- Foot of a welded three-winged boring blade on a spinning head; it also closes the groove that holds a chain.
- Datum: the head's axis; the groove runs across at 0° and 180°, 15.4 mm wide.
- Head: a flat recess of 100.4 mm diameter, 1 mm deep, takes this part; M6 threads can be placed anywhere outside the groove, except near two radial M8 screws at 90° and 270°.
- Wings: 6 mm thick, at 17°, 137° and 257°, feet from radius 28 to 46 mm, each with a tab 12 mm long and 4 mm deep at radius 37 mm, to be welded.
- Loads: 500 N along the axis, blows of 120 N m.
- Wet; 40 a year.

A flat plate does both jobs, so it is laser cut from 6 mm S355, which welds readily to the wings. The diameter of 100 mm drops into the recess with 0.4 mm of play, and the recess centres the blade.

Three slots of 12.4 × 6.4 mm at radius 37 mm take the wings' tabs. They set the angles for welding without a separate gauge, and the tabs end 2 mm short of the back face, clear of the chain.

Three M6 screws hold the plate, in 6.6 mm holes at radius 42 mm. A blow of 120 N m puts about 120/(3 × 0.042) = 950 N on each. They stand midway between the wings, at 77°, 197° and 317°. The one at 197° is nearest the groove: its centre lies 12.3 mm from the groove's middle, which leaves 1.6 mm of metal beside the thread. The holes keep 4.7 mm to the rim. The middle has a 30 mm opening.

The part in FreeCAD (millimetres):

```python
"""Blade base."""

import math
import FreeCAD as App
import Part
from FreeCAD import Vector

CLEAR = {5: 5.5, 6: 6.6, 8: 8.5}
PLATE = 6
TAB_PLAY = 0.4
BASE_D = 100
BASE_BORE = 30
BASE_BOLT_R = 42
WING_ANGLES = (17, 137, 257)
BASE_BOLT_ANGLES = [a + 60 for a in WING_ANGLES]
FOOT = (28, 46)  # inner and outer radius
WING_TAB = (12, 4)  # stands in a slot of the base for welding


def polar(r, angle):
    return Vector(r * math.cos(math.radians(angle)), r * math.sin(math.radians(angle)), 0)


BASE_HOLES = [polar(BASE_BOLT_R, a) for a in BASE_BOLT_ANGLES]

base = Part.makeCylinder(BASE_D / 2, PLATE)
cuts = [Part.makeCylinder(BASE_BORE / 2, PLATE)]
for p in BASE_HOLES:
    cuts.append(Part.makeCylinder(CLEAR[6] / 2, PLATE, p))

slot_l = WING_TAB[0] + TAB_PLAY
slot_w = PLATE + TAB_PLAY
slot = Part.makeBox(slot_l, slot_w, PLATE, Vector(sum(FOOT) / 2 - slot_l / 2, -slot_w / 2, 0))
for a in WING_ANGLES:
    cuts.append(slot.rotated(Vector(0, 0, 0), Vector(0, 0, 1), a))

result = base.cut(cuts)
Part.show(result)
```
